Lower half of a curtain motor's greased gearbox. Positions from the case's middle, heights from the motor's face, mm.

- Shell leaves 45.7 x 60.7.
- Motor below at (2.00, 12.35): collar 10 across, 2 high; M2.5 screws 8.5 either side along x.
- Fixed 2.5 pins carry gears at (9.33, 19.44), (-3.35, 18.11) and (-10.55, 6.57), whose lower faces lie at 5.6, 10.3 and 4.9. Centres within 0.05.
- Output bearing 9 x 4 at (0, -8.5), underside at 0.9.
- Lid at 13.9, which also holds the pins' upper ends; 2.2 mm thread-forming screws at (±18.5, ±26), (-18.5, -16), (18.5, 4).
- Frame below: posts 5 across, tops at 0, with screws at (±19.4, -5.4), reachable with the gearbox closed.
- Below, the top corners of an upright board need guiding: 42.4 wide, y -9.5 to -11.1, top edge at -0.3.
- A ribbon cable passes the left edge at y 19.
- Up to 170 N on the third pin.
- 50,000 yearly.

Gear centres within 0.05 mm under load need a stiff moulding, so I choose PA6 with 30% glass, injection moulded. One piece holds the motor, the lower ends of all three pins and the output bearing, so no joint between mouldings adds error there. At the pins' upper ends the lid's holes add their play.

The floor is 2 mm and the side wall 1.4 mm at its top. The wall bends inward round the frame screws and the ribbon's notch. Those screws therefore lie outside the greased room and can be undone with the lid on.

The pins press into 2.47 mm bores in bosses that reach to 0.1 mm below each gear. The shortest grip below its lead-in is 3.5 mm: 170 / (2.5 x 3.5) = 19 MPa on average if the base took the whole load. That leaves out the tilt, which the lid must take at the pin's upper end: without it, a lever of at least 2.2 mm from the grip's middle to the gear would add 170 x 2.2 x 6 / (2.5 x 3.5²) = 73 MPa at the bore's ends. The bearing seat has half a degree of draft, which gives the outer ring a light press.

The motor's collar centres in a 10.1 mm hole, whose play lets it lie up to 0.05 mm off. Two grooved guides reach 5 mm down for the board. Bosses and walls meet the floor in 0.8 mm radii, and inner walls meet each other in 1.1 mm.

Left whole, the radius round each board guide would run 0.3 mm into the top of the frame's post beside it, and the base wouldn't sit flat. A round relief about each frame screw therefore cuts back the radius and the guide's corner, over the guide's full 5 mm. It is 5.6 mm across at its mouth and, with half a degree of draft, 5.5 mm at the floor, which clears the 5 mm post by 0.25 mm all round.

The part in CadQuery (millimetres):

```python
"""Gearbox base. Its heights count from 60 mm below the motor's face."""

import math
import cadquery as cq

DRAFT = 1
LONG_DRAFT = 0.5
ROOT_R, CORNER_R = 0.8, 1.1  # where the walls of a moulding meet its floor, and each other
SMALL_PILOT = 1.8
SMALL_CLEAR = 2.5
GROOVE_PLAY = 0.25
CASE_W = 50
CASE_L = 65
CASE_R = 7
CORE_INSET = 2.4  # frame, gearbox base and lid
CORNERS = [(sx * 18.5, sy * 26) for sx in (-1, 1) for sy in (-1, 1)]
GATE_ROOM = 0.4  # added to the play beside an edge gate
OUT = (0, -8.5)  # axis of the output bearing
BOARD_T = 1.6
WEB_Y = -5.4
POSTS = [(side * 19.4, WEB_Y) for side in (-1, 1)]
POST_NOTCH = 5.4
POST_RELIEF = 5.6  # room for the top of a frame post beside a board guide
SUPPLY_Y = -9.5
SUPPLY_W = 42.4
MOTOR_Z = 60
MOTOR_BOSS = 10
MOTOR_PCD = 17
BASE_T, BASE_WALL = 2, 1.4
GEARBOX_FRONT = CORE_INSET + GATE_ROOM - CASE_L / 2  # stands back from the shell, for the gates' marks
FLOOR_Z = MOTOR_Z + BASE_T
LID_Z = 73.9
LID_SCREWS = [(-18.5, -16), (18.5, 4)]
CABLE_NOTCH = (19, 5.8, 3)  # y, width and depth, in the left edge of base and lid
STAGES = [(0.4, 13, 38), (0.5, 12, 39), (0.8, 11, 23), (0.8, 11, 35)]  # module, pinion, wheel, from the motor on
BEARINGS_TO_MOTOR = (125, 58, 6, -136)  # directions from the output to the third, second and first gear and the motor
GEAR_Z = [65.6, 70.3, 64.9]
PIN_D = 2.5
PIN_Z = [61, 65, 61]
PIN_BOSS = 5.6
B684 = (4, 9, 4, 5.6)
FOOT_BEARING_Z = 60.9
SEAT_WALL = 1.7


def polar(radius, angle, about=(0, 0)):
    return about[0] + radius * math.cos(math.radians(angle)), about[1] + radius * math.sin(math.radians(angle))


AXES = [OUT]
for (module, small, large), way in zip(STAGES[::-1], BEARINGS_TO_MOTOR):
    AXES = [polar(module * (small + large) / 2, way, AXES[0]), *AXES]
MOTOR_AT, GEAR_AT = AXES[0], AXES[1:4]
MOTOR_SCREWS = [polar(MOTOR_PCD / 2, turn, MOTOR_AT) for turn in (0, 180)]


def oblong(width, length, radius=0, at=(0, 0)):
    face = cq.Face.makeFromWires(cq.Workplane("XY").center(*at).rect(width, length).val())
    return face.fillet2D(radius, face.Vertices()) if radius else face


def between(x0, x1, y0, y1, radius=0):
    return oblong(abs(x1 - x0), abs(y1 - y0), radius, ((x0 + x1) / 2, (y0 + y1) / 2))


def case_outline(inset=0):
    return oblong(CASE_W - 2 * inset, CASE_L - 2 * inset, CASE_R - inset)


def prism(outline, z0, z1, draft=DRAFT):
    """An outline drawn from z0 to z1; it narrows by the draft on its way."""
    solid = cq.Solid.extrudeLinear(outline, cq.Vector(0, 0, abs(z1 - z0)), draft)
    return cq.Workplane(obj=solid if z1 > z0 else solid.mirror("XY")).translate((0, 0, z0))


def boss(places, d, z0, z1, draft=0):
    """Round bosses or bores, d across at z0, that narrow by the draft toward z1."""
    height = abs(z1 - z0)
    start, way = cq.Vector(0, 0, z0), cq.Vector(0, 0, math.copysign(1, z1 - z0))
    if draft:
        tip = d / 2 - height * math.tan(math.radians(draft))
        solid = cq.Solid.makeCone(d / 2, tip, height, start, way)
    else:
        solid = cq.Solid.makeCylinder(d / 2, height, start, way)
    return cq.Workplane("XY").pushPoints(places).eachpoint(lambda loc: solid.moved(loc))


def blended(outline, *islands):
    """The outline less the islands that reach into it, with its sharp corners rounded."""
    face = max(outline.cut(*islands).clean().Faces(), key=lambda f: f.Area())
    ends = [(e.startPoint(), e.tangentAt(0)) for e in face.Edges()] + [(e.endPoint(), e.tangentAt(1)) for e in face.Edges()]

    def is_kink(vertex):
        a, b = [tangent for point, tangent in ends if (point - vertex.Center()).Length < 1e-4]
        return a.cross(b).Length > math.sin(math.radians(1))

    return face.fillet2D(CORNER_R, [vertex for vertex in face.Vertices() if is_kink(vertex)])


def basin(outline, z0, z1, draft=DRAFT, radius=ROOT_R):
    """The room of a pocket whose walls meet its floor, at z1, in a radius."""
    return prism(outline, z0, z1, draft).faces("<Z").edges().fillet(radius)


def rooted(wall, z0, way=1):
    """A wall or boss that stands on z0, with a radius round its root."""
    box = wall.val().BoundingBox()
    floor = prism(between(box.xmin - 2, box.xmax + 2, box.ymin - 2, box.ymax + 2), z0, z0 - way, 0)
    root = cq.selectors.BoxSelector(
        (box.xmin - 1, box.ymin - 1, z0 - 0.1), (box.xmax + 1, box.ymax + 1, z0 + 0.1), boundingbox=True
    )
    return wall.union(floor).edges(root).fillet(ROOT_R).cut(floor)


def lead_in(places, d, z, way=-1, size=0.3):
    """The chamfered mouth of a bore that starts at z."""
    return boss(places, d + 2 * size, z, z + way * 1.5 * size, 45)


def corner_block(x, y, reach):
    """Fills the case's corner behind a screw."""
    sx, sy = math.copysign(1, x), math.copysign(1, y)
    return between(x - sx * reach, x + sx * 3 * reach, y - sy * reach, y + sy * 3 * reach, reach)


def cable_notch():
    y, width, depth = CABLE_NOTCH
    return between(-CASE_W / 2 - 2, -CASE_W / 2 + CORE_INSET + depth, y - width / 2, y + width / 2, 1)


def post_notch(x, y, margin=0):
    """Leaves a post's screw outside the gear case."""
    width = POST_NOTCH + 2 * margin
    return oblong(width + 8, width, width / 2 - 0.1, (x + math.copysign(4, x), y))


def gearbox_outline(inset=0):
    side = CASE_W / 2 - CORE_INSET - inset
    return between(-side, side, GEARBOX_FRONT + inset, CASE_L / 2 - CORE_INSET - inset, CASE_R - CORE_INSET - inset)


def gear_room():
    """Inside the base's wall, which runs round the screw bosses and the notches."""
    bosses = [corner_block(x, y, 2.5) for x, y in CORNERS] + [oblong(10, 5, 2.4, (x + math.copysign(2.5, x), y)) for x, y in LID_SCREWS]
    y, width, depth = CABLE_NOTCH
    cable = between(-CASE_W / 2, CORE_INSET + depth + BASE_WALL - CASE_W / 2, y - width / 2 - BASE_WALL, CASE_L / 2, 1.5)
    return blended(gearbox_outline(BASE_WALL + 0.1), *bosses, cable, *(post_notch(*post, BASE_WALL) for post in POSTS))


base = (
    prism(gearbox_outline(), MOTOR_Z, LID_Z, LONG_DRAFT)
    .cut(basin(gear_room(), LID_Z, FLOOR_Z, LONG_DRAFT))
    .cut(prism(cable_notch(), LID_Z, MOTOR_Z, LONG_DRAFT))
)
for post in POSTS:
    base = base.cut(prism(post_notch(*post), LID_Z, FLOOR_Z, LONG_DRAFT))

# board grooves
guide_z = MOTOR_Z - 5
for side in (-1, 1):
    guide = between(side * (SUPPLY_W / 2 - 1.2), side * (CASE_W / 2 - CORE_INSET - 0.15), SUPPLY_Y + 1.5, SUPPLY_Y - BOARD_T - 1.5)
    groove = between(0, side * (SUPPLY_W / 2 + GROOVE_PLAY), SUPPLY_Y + GROOVE_PLAY, SUPPLY_Y - BOARD_T - GROOVE_PLAY)
    base = base.union(
        rooted(prism(guide, MOTOR_Z, guide_z, LONG_DRAFT), MOTOR_Z, -1)
        .intersect(prism(case_outline(CORE_INSET), MOTOR_Z, guide_z, 0))
    ).cut(prism(groove, guide_z, MOTOR_Z, LONG_DRAFT))
base = base.cut(boss(POSTS, POST_RELIEF, guide_z, MOTOR_Z, LONG_DRAFT))  # keeps the guides' root radii off the posts, so that the base sits flat

for at, gear_z, pin_z in zip(GEAR_AT, GEAR_Z, PIN_Z):
    base = (
        base.union(rooted(boss([at], PIN_BOSS, FLOOR_Z, gear_z - 0.1, DRAFT), FLOOR_Z))
        .cut(boss([at], PIN_D - 0.03, gear_z, pin_z))
        .cut(lead_in([at], PIN_D, gear_z - 0.1))
    )
base = base.cut(boss([GEAR_AT[1]], 3.2, MOTOR_Z, PIN_Z[1] - 1.2, DRAFT))

# the draft of the bearing's seat gives the outer ring a light press
seat_top = FOOT_BEARING_Z + B684[2] - 0.2
base = (
    base.union(rooted(boss([OUT], B684[1] + 2 * SEAT_WALL, FLOOR_Z, seat_top, DRAFT), FLOOR_Z))
    .cut(boss([OUT], B684[1], seat_top, FOOT_BEARING_Z, LONG_DRAFT))
    .cut(lead_in([OUT], B684[1], seat_top))
    .cut(boss([OUT], B684[1] - 2.4, MOTOR_Z, FOOT_BEARING_Z))
    .cut(boss([MOTOR_AT], MOTOR_BOSS + 0.1, MOTOR_Z, FLOOR_Z + ROOT_R))
    .cut(lead_in([MOTOR_AT], MOTOR_BOSS + 0.1, MOTOR_Z, 1))
    .cut(boss(MOTOR_SCREWS, 2.8, MOTOR_Z, FLOOR_Z))
    .cut(boss(POSTS, SMALL_CLEAR, MOTOR_Z, FLOOR_Z))
    .cut(boss(CORNERS + LID_SCREWS, SMALL_PILOT, LID_Z, FLOOR_Z + 1, LONG_DRAFT))
)

result = base
```
